If a tube leaks in our centrifuge, this cover must keep the spray inside the rotor, and the user should see the leak before opening it. It spins with the rotor at 13,500 rpm and is autoclaved at 121 °C. We make 2,000 a year.

Depths are from the top of the rotor's rim. The rim is 126.2 mm inside and 131.2 outside. An O-ring of 2 mm cord lies in it, 2.8 deep, in a groove of 129 mm diameter. The central hub is 32.8 mm across, its top 11 deep; a second 2 mm O-ring sits 16 deep in a 30 mm groove. The rotor's floor is 24.5 deep. Tube lids come up to 7.8 deep, out to radius 60.4.

A knob with a 20 mm stem and 30 mm head presses the cover down with about 360 N and must turn in it. A clip on the stem, 3.2 mm under the head, needs 27 mm of free diameter.

Sealing a ring of tubes takes two seals, one at the rim and one at the hub. The cover is a 3 mm disc with a short plug outside and a long sleeve inside, moulded in PSU, which is clear and keeps its shape at 121 °C.

Plug and sleeve leave 1.6 mm for each 2 mm cord, a squeeze of 20%. It is radial, so it does not depend on how hard the knob is tightened. Both ends are tapered to start clear of the O-ring and press it in gradually.

The flange lands on the rim and a step in the sleeve lands on the hub, close under the knob's head, so the 360 N hardly bends the disc. The plug ends 6.3 mm deep, 1.5 mm above the tube lids.

The central hole is 20.4 mm, and the disc has 0.2 mm between knob and clip, so the knob turns freely. Spin stress is about 1,240 x (1,414 x 0.0656)² = 11 MPa, far below the yield of PSU.

The part in build123d (millimetres):

```python
"""Rotor cover, as fitted. Heights are upward from z = 0, which lies 16 mm below the top of the rotor's rim."""

from build123d import *

RIM_R = 65.6
RIM_TOP = 16
HUB_Z = (-25, 5)
CORD = 2
GLAND = 1.6
INNER_RING = (30, 0)
OUTER_RING = (125, 13.2)
COVER_T = 3
STEM_D = 20


def turned(*outline):
    """A solid of revolution about Z from corners (r, z), or (r, z, fillet)."""
    with BuildPart() as body:
        with BuildSketch(Plane.XZ):
            rounded(*outline)
        revolve()
    return body.part


def rounded(*corners):
    """Adds to the open sketch a polygon from corners (x, y), or (x, y, fillet)."""
    face = Face(Wire.make_polygon([c[:2] for c in corners]))
    for x, y, r in (c for c in corners if len(c) > 2):
        face = face.fillet_2d(r, [face.vertices().sort_by_distance((x, y))[0]])
    add(face if face.normal_at().Z > 0 else -face)


sleeve, plug, top = INNER_RING[0] / 2 + GLAND, OUTER_RING[0] / 2 + CORD - GLAND, RIM_TOP + COVER_T
end, low = INNER_RING[1] - 4, OUTER_RING[1] - 3.5

result = turned((STEM_D / 2 + 0.2, top), (STEM_D / 2 + 0.2, RIM_TOP), (sleeve - 1.7, RIM_TOP, 0.8), (sleeve - 1.6, HUB_Z[1]), (sleeve - 0.05, HUB_Z[1]),  # it lands on the hub
              (sleeve + 0.03, end + 2), (sleeve + 0.7, end), (sleeve + 2.2, end), (sleeve + 2.4, RIM_TOP, 0.8),
              (plug - 2.3, RIM_TOP, 0.8), (plug - 2.2, low), (plug - 1, low), (plug - 0.02, low + 2.7), (plug + 0.03, RIM_TOP), (RIM_R, RIM_TOP), (RIM_R - 0.1, top, 1))
```
